Between a delivery robot's cargo bay and its electronics lies this part, which closes a 410 x 344 mm opening in the chassis top and carries the cargo frame. From the opening's centre, x forward: uprights with M5 core threads stand at (±200, ±178); M5 nuts wait in the chassis at (±60, ±183) and (±172, ±178). A service way of 308 x 276 mm, corners 12, is centred at x = -26; its lid has M4 screws at x = -150, -26 and 98, y = ±154, and at x = -196 and 144, y = ±75. Cable glands are M20 at (186, 55) and M12 at (186, -55) and (-115, ±177). The chassis top has 12 mm holes under the uprights, for the heads of screws from below, and 19 mm holes under the glands at (-115, ±177), for their nuts. A surrounding trim leaves 462 x 388 mm, corners 21. Rain may run round it on the chassis top. Off a kerb, 30 kg of cargo presses with 2.8 kN. 100 a year.

Everything here lies in one plane, so a flat laser-cut sheet does it: 5052, anodised, bedded on the chassis in sealant and screwed down. At 458 x 384 mm it laps the opening by 24 mm at the ends and 20 mm at the sides, and stays 2 mm clear of the trim.

The thickness, 2.5 mm, lifts the top face above water that runs on the chassis. It also has to carry the strip ahead of the service way, which overhangs its support by 77 mm. With 2.8 kN spread over the way's 1,168 mm edge, that strip as a plain cantilever sees 2.4 x 77 / (2.5² / 6) = about 180 MPa, just under the alloy's yield of some 195. The sides help to hold it, but a drop test must confirm it.

The lid's ten holes are 5.4 mm, for blind clinch nuts, which let no water through to the electronics. With the large way cut out, the sheet weighs about 0.6 kg.

CAD program (FreeCAD, mm):

```python
"""Deck."""

import FreeCAD as App
import Part
from FreeCAD import Vector


def four(x, y):
    return [(x, -y), (x, y), (-x, -y), (-x, y)]


CLEAR = {3: 3.4, 4: 4.5, 5: 5.5}  # ISO 273 clearance holes
CLINCH = {3: (4.2, 6.3, 1.5), 4: (5.4, 7.9, 2), 5: (6.4, 8.7, 2)}  # hole, body across, body high
DECK, DECK_T = (458, 384, 19), 2.5
POST = 20
POST_X = 200
POST_Y = 178
ANGLE_HOLE = 18
POST_IN_X = POST_X - POST / 2
DECK_SCREWS, ANGLE_SCREWS = four(60, 183), four(POST_IN_X - ANGLE_HOLE, POST_Y)
HATCH_X = -26
HATCH_WAY = (308, 276, 12)
HATCH_SCREW_LINE = 16
HATCH_SCREWS = [*((HATCH_X + x, side * (HATCH_WAY[1] / 2 + HATCH_SCREW_LINE)) for x in (-124, 0, 124) for side in (-1, 1)),
                *((HATCH_X + x, y) for x, y in four(HATCH_WAY[0] / 2 + HATCH_SCREW_LINE, 75))]
ROOF_WAY, RANGER_WAY, LATCH_WAY, BAND_WAY = (186, 55), (186, -55), (-115, -177), (-115, 177)
SMALL_WAYS, SMALL_GLAND, LARGE_GLAND = [RANGER_WAY, LATCH_WAY, BAND_WAY], 12, 20
POSTS = four(POST_X, POST_Y)


def rounded_plate(length, width, radius, x=0):
    """A plate of the deck's thickness with round corners, centred on (x, 0)."""
    plate = Part.makeBox(length, width, DECK_T, Vector(x - length / 2, -width / 2, 0))
    corners = [e for e in plate.Edges if e.BoundBox.ZLength > DECK_T / 2]
    return plate.makeFillet(radius, corners)


def round_the_hatch(margin):
    """The service opening in the cargo bay's floor, grown by that margin."""
    return rounded_plate(HATCH_WAY[0] + 2 * margin, HATCH_WAY[1] + 2 * margin, HATCH_WAY[2] + margin, HATCH_X)


def holes(points, radius):
    return [Part.makeCylinder(radius, DECK_T + 2, Vector(x, y, -1)) for x, y in points]


cutters = holes([*DECK_SCREWS, *ANGLE_SCREWS, *POSTS], CLEAR[5] / 2)
for ways, gland in ((SMALL_WAYS, SMALL_GLAND), ([ROOF_WAY], LARGE_GLAND)):
    cutters += holes(ways, gland / 2 + 0.1)
cutters += holes(HATCH_SCREWS, CLINCH[4][0] / 2)

deck = rounded_plate(*DECK).cut(round_the_hatch(0)).cut(cutters)

result = deck
Part.show(result)
```
